This part carries the two folding blades of a drone's propeller on the motor; 400 are needed a year. The motor offers a flat seat 20 mm across, a 4 mm pilot standing 4 mm out of it, and two M3 threads 12 mm apart. In line with these, the blades pivot 18 mm to either side of the axis. Each turns on a sleeve with a 10 mm washer below it, held by an M3 screw from above that has to find its thread in this part. The motor's rim lies 4 mm below the seat. At full speed each blade pulls outward with about 570 N, half of it taken by a strap across the tops of the sleeves, and lifts with 15 N, acting 142 mm from the axis; the motor's torque peaks at 0.8 N m.

Lift, not pull, sets the thickness. At a pivot thread 15 N × 124 mm bends the plate with 1.9 N m; 12 mm of metal, 4 mm thick, sees 58 MPa. At 2 mm it would be four times that, about the yield of aluminium 6061. This part's half of the pull, 285 N, adds only 6 MPa of tension.

So it is a 4 mm plate, as thick as the pilot is long, with the outline cut by laser. It is 15 mm wide with round ends, which supports the washers fully, and swells to 20 mm over the motor's seat with 6 mm fillets between. Pilot hole, screw holes and blade threads are drilled in one jig, because their positions decide the rotor's balance.

The model, in FreeCAD:

```python
"""Hub plate."""

import math

import FreeCAD as App
import Part
from FreeCAD import Vector

M3 = 3
M3_CLEAR = 3.4
PROP_PCD = 12
PROP_SEAT_D = 20
PROP_PILOT = 4
BLADE_PIVOT = 18
HUB_T = 4
HUB_W = 15


def hub_plate_face():
    seat_r = PROP_SEAT_D / 2
    half_w = HUB_W / 2
    fillet_r = 6

    # Centre of the fillet between the seat circle and the straight side
    fy = half_w + fillet_r
    fx = math.sqrt((seat_r + fillet_r) ** 2 - fy**2)
    angle = math.atan2(fy, fx)

    # Where the fillet meets the seat circle, and its midpoint
    tx = seat_r * math.cos(angle)
    ty = seat_r * math.sin(angle)
    mid = (angle + math.pi + 1.5 * math.pi) / 2
    mx = fx + fillet_r * math.cos(mid)
    my = fy + fillet_r * math.sin(mid)

    # Upper side and left end; the other half is the same turned by 180 degrees
    half = Part.Wire([
        Part.LineSegment(Vector(BLADE_PIVOT, half_w, 0), Vector(fx, half_w, 0)).toShape(),
        Part.Arc(Vector(fx, half_w, 0), Vector(mx, my, 0), Vector(tx, ty, 0)).toShape(),
        Part.Arc(Vector(tx, ty, 0), Vector(0, seat_r, 0), Vector(-tx, ty, 0)).toShape(),
        Part.Arc(Vector(-tx, ty, 0), Vector(-mx, my, 0), Vector(-fx, half_w, 0)).toShape(),
        Part.LineSegment(Vector(-fx, half_w, 0), Vector(-BLADE_PIVOT, half_w, 0)).toShape(),
        Part.Arc(
            Vector(-BLADE_PIVOT, half_w, 0),
            Vector(-BLADE_PIVOT - half_w, 0, 0),
            Vector(-BLADE_PIVOT, -half_w, 0),
        ).toShape(),
    ])
    other = half.rotated(Vector(0, 0, 0), Vector(0, 0, 1), 180)
    return Part.Face(Part.Wire(half.Edges + other.Edges))


def hole(radius, x):
    return Part.makeCylinder(radius, HUB_T + 2, Vector(x, 0, -1))


plate = hub_plate_face().extrude(Vector(0, 0, HUB_T))
plate = plate.cut(hole(PROP_PILOT / 2, 0))
for side in (1, -1):
    plate = plate.cut(hole(M3_CLEAR / 2, side * PROP_PCD / 2))
    plate = plate.cut(hole(M3 / 2, side * BLADE_PIVOT))

result = plate
Part.show(result)
```
